This carrier joins a robot's plastic skirting to the underside of its steel base plate, once at the front and once at the rear: 200 a year. x runs across and y outward from the robot's centre; heights are from the floor.

- Base plate: underside at 70 mm, with M5 threads at x = ±41, y = 192.
- Two M6 socket heads, 10 mm across and 6 high, hang under the plate at x = ±58, y = 192, and must stay reachable with a key.
- A caster's plate, 46 x 46 mm, is centred at x = 0, y = 177; its swivel below is 34 mm across.
- Skirting: 3.7 mm thick. Outside it is a superellipse (exponent 2.35) with half axes of 219 x 214 mm at height 48, 231 x 226 at 61, and 241 x 236 at 85.
- It carries under 1 kg, and knocks from shoes. The skirting must come off for service.

One face must follow a doubly curved skin and the other must lie flat on steel. At 200 a year a mould for that isn't worth having, so I sinter it in nylon, which also takes knocks without cracking.

The lug is 150 mm wide and 14 mm high. Its outer face follows the inside of the skirting with 0.15 mm left for adhesive, so it stays with the band when that comes off. Two 5.5 mm holes take the screws into the base plate. Two 14 mm holes go round the M6 heads, with 2 mm to spare all round, so a key reaches them from below.

A notch 60 mm wide clears the caster's plate by 7 mm at each side and 3.5 mm behind it. About 13 mm of material remains between notch and skin at the lower face, which ties the two halves together.

CAD program (build123d, mm):

```python
"""Band lug. Bonded into the band, and screwed under the base plate; the notch clears the caster at nose or tail."""

import math
from bisect import bisect
from functools import cache
from itertools import accumulate
from build123d import *

CLEAR = {3: 3.4, 4: 4.5, 5: 5.5, 6: 6.6, 8: 9}
BOND = 0.15
BAND_ROWS = [(38, 202, -197, 197, 2.35, 2.35), (48, 219, -214, 214, 2.35, 2.35), (61, 231, -226, 226, 2.35, 2.35),
             (85, 241, -236, 236, 2.35, 2.35), (128, 246, -241, 241, 2.35, 2.35), (145, 247, -242, 242, 2.35, 2.35)]
SHELL_WALL = 3.7
BASE_Z = 70
END_CASTER_Y = 177
CASTER_HOLES = 35
HEM_X, HEM_Y, BAND_SCREW_X, BAND_LUG_H = 58, 192, 41, 14
Y = Vector(0, 1, 0)
Z = Vector(0, 0, 1)
ADD, CUT, KEEP = Mode.ADD, Mode.SUBTRACT, Mode.INTERSECT
SIDES = (1, -1)
UPRIGHT = Plane((0, 0, 0), x_dir=Z, z_dir=Y)


def slab(x=2000, y=2000, z=4000):
    """A box between limits; a single number is a width about zero."""
    (x0, x1), (y0, y1), (z0, z1) = (sorted(v) if isinstance(v, tuple) else (-v / 2, v / 2) for v in (x, y, z))
    return Solid.make_box(x1 - x0, y1 - y0, z1 - z0, Plane((x0, y0, z0)))


def block(x=2000, y=2000, z=4000, mode=ADD):
    add(slab(x, y, z), mode=mode)


def rod(point, along, d, length):
    return Solid.make_cylinder(d / 2, length, Plane(point, z_dir=along))


def boss(points, along, d, length, mode=ADD):
    add([rod(p, along, d, length) for p in points], mode=mode)


def drill(points, along, d, depth):
    boss(points, along, d, depth, CUT)


def even(rows, count):
    """Rows at even steps, on smooth curves that pass through the given ones and never overshoot them."""
    steps = [math.hypot(b[0] - a[0], max(abs(v - u) for u, v in zip(a[1:4], b[1:4]))) for a, b in zip(rows, rows[1:])]
    rates = [[(v - u) / h for u, v in zip(a, b)] for a, b, h in zip(rows, rows[1:], steps)]
    slopes = [rates[0], *([2 * p * q / (p + q) if p * q > 0 else 0 for p, q in zip(a, b)] for a, b in zip(rates, rates[1:])), rates[-1]]
    out = []
    for i in range(count):
        s, k = i * sum(steps) / (count - 1), 0
        while k < len(steps) - 1 and s > steps[k]:
            s, k = s - steps[k], k + 1
        t, h = s / steps[k], steps[k]
        out.append([(1 + 2 * t) * (1 - t) ** 2 * a + t * (1 - t) ** 2 * h * p + t * t * (3 - 2 * t) * b + t * t * (t - 1) * h * q
                    for a, b, p, q in zip(rows[k], rows[k + 1], slopes[k], slopes[k + 1])])
    return out


def arch(s, half, high, fullness, draft):
    """Thirteen even points over one half of a section, which leans in from the parting by the draft."""
    lean, turns = math.tan(math.radians(draft)) * abs(high), [k * math.pi / 400 for k in range(401)]
    rise = [math.sin(t) ** (2 / fullness) if 0 < k < 400 else 0 for k, t in enumerate(turns)]
    fine = [Vector(s, (half - lean * r) * math.copysign(abs(math.cos(t)) ** (2 / fullness), math.cos(t)), high * r) for t, r in zip(turns, rise)]
    run = [0, *accumulate((b - a).length for a, b in zip(fine, fine[1:]))]
    spots = [(bisect(run, d := run[-1] * k / 12) - 1, d) for k in range(1, 12)]
    return [fine[0], *(fine[i] + (fine[i + 1] - fine[i]) * ((d - run[i]) / (run[i + 1] - run[i])) for i, d in spots), fine[-1]]


def arch_edge(points, draft):
    step, lean = sum((b - a).length for a, b in zip(points, points[1:])) / 12, math.tan(math.radians(draft))
    ways = [Vector(0, -lean, way * math.copysign(1, points[6].Z)).normalized() * step for way in SIDES]
    return Edge.make_spline(points, ways, parameters=list(range(13)), scale=False)


def sculpted(rows, plane, count, wall=0, draft=0):
    """A smooth solid through the rows; with a wall, the room inside a shell of that thickness."""
    rows = even(rows, count)
    halves = [[arch(r[0], r[1], r[2 + side], r[4 + side], draft) for r in rows] for side in (0, 1)]

    def inward(net, i, j):
        along = net[min(i + 1, count - 1)][j] - net[max(i - 1, 0)][j]
        across = net[i][j + 1] - net[i][j - 1] if 0 < j < 12 else Z
        normal = along.cross(across).normalized()
        return net[i][j] - normal * wall * math.copysign(1, normal.Y * net[i][j].Y + normal.Z * net[i][j].Z)

    halves = [[[inward(net, i, j) for j in range(13)] for i in range(count)] for net in halves]
    for end in (0, -1):
        s = halves[0][end][0].X
        for net in halves:
            net[end] = [Vector(s, p.Y, p.Z) for p in net[end]]
    return Solid.make_loft([plane * Wire([arch_edge(net[i], draft) for net in halves]) for i in range(count)])


@cache
def band_body(wall=0):
    return sculpted(BAND_ROWS, UPRIGHT, 12, wall)


with BuildPart() as lug:
    block(2 * HEM_X + 34, (HEM_Y - 13, 260), (BASE_Z - BAND_LUG_H, BASE_Z))
    add(band_body(SHELL_WALL + BOND), mode=KEEP)
    block(CASTER_HOLES + 25, (0, END_CASTER_Y + CASTER_HOLES / 2 + 9), mode=CUT)
    drill([(s * BAND_SCREW_X, HEM_Y, 0) for s in SIDES], Z, CLEAR[5], BASE_Z)
    drill([(s * HEM_X, HEM_Y, 0) for s in SIDES], Z, 14, BASE_Z)

result = lug.part
```
